Carry the light of 35 small lamps to the front of a robot's eye, as 35 separate dots.

The lamps sit on a board, 7 by 5 at 2.5 mm pitch, and stand less than 1 mm high. Take the board's face as zero. A black block with one hole for each lamp starts at 2.3 mm and ends at 6.3 mm, where a lens lies on it. Its holes are 1.7 mm wide at the back and 1.6 mm in front. The pocket round the block and the lens is 26.2 mm square, with corners of 6.1 mm radius. It starts 3.4 mm above the board; behind it more than 1.5 mm is free all round.

When a finger presses the lens with 20 N, the load comes through the block onto your piece. It mustn't reach the lamps. The board is backed by posts 10 mm above and below the eye's centre, so bear on it there. 100,000 a year.

One piece with all 35 rods saves placing them singly, so the guide is a plate with rods in front and feet behind. It has to be clear and tough: polycarbonate, injection moulded, with the rods standing in the core and the gate in the plate's edge. The plate lies behind the pocket, where the gate's stub has room.

The plate is 26 mm square and 1.1 mm thick. Two feet, 12 x 1.4 mm and 1.2 mm high, hold it above the lamps. They stand 20 mm apart, over the posts, so the push goes straight through the board: 10 N on nearly 16 mm² is 0.6 N/mm².

The rods are 1.3 mm at the root, with 0.6 degrees of draft, and have about 0.2 mm of air all round. The air keeps light inside the rod and lets all 35 enter the block at once. They are 3.9 mm long and end 0.1 mm short of the lens, so the block takes the push and the rods don't.

The part in CadQuery (millimetres):

```python
"""Light guide. A plate on two feet over the lamps, with one rod in each hole of the black block (the baffle).

z = 0 is the plate's front, 2.3 mm above the board's face; the rods point to +z. x runs across the eye, y up.
"""

import cadquery as cq

DRAFT = 0.6
PLAY = 0.1  # the rods end this far short of the lens
LENS = 26
DOTS = (7, 5)
DOT_PITCH = 2.5
ROD_D = 1.3
GUIDE_FOOT = 1.2
GUIDE_FEET = 20
GUIDE_T = 1.1
BAFFLE_T = 4


plate = cq.Workplane("XY").rect(LENS, LENS).extrude(-GUIDE_T).edges("|Z").fillet(6.1)

feet = (
    cq.Workplane("XY", origin=(0, 0, -GUIDE_T))
    .rarray(1, GUIDE_FEET, 1, 2)
    .rect(12, 1.4)
    .extrude(-GUIDE_FOOT, taper=2)
)

rods = (
    cq.Workplane("XY")
    .rarray(DOT_PITCH, DOT_PITCH, *DOTS)
    .circle(ROD_D / 2)
    .extrude(BAFFLE_T - PLAY, taper=DRAFT)
)

result = plate.union(feet).union(rods)
```
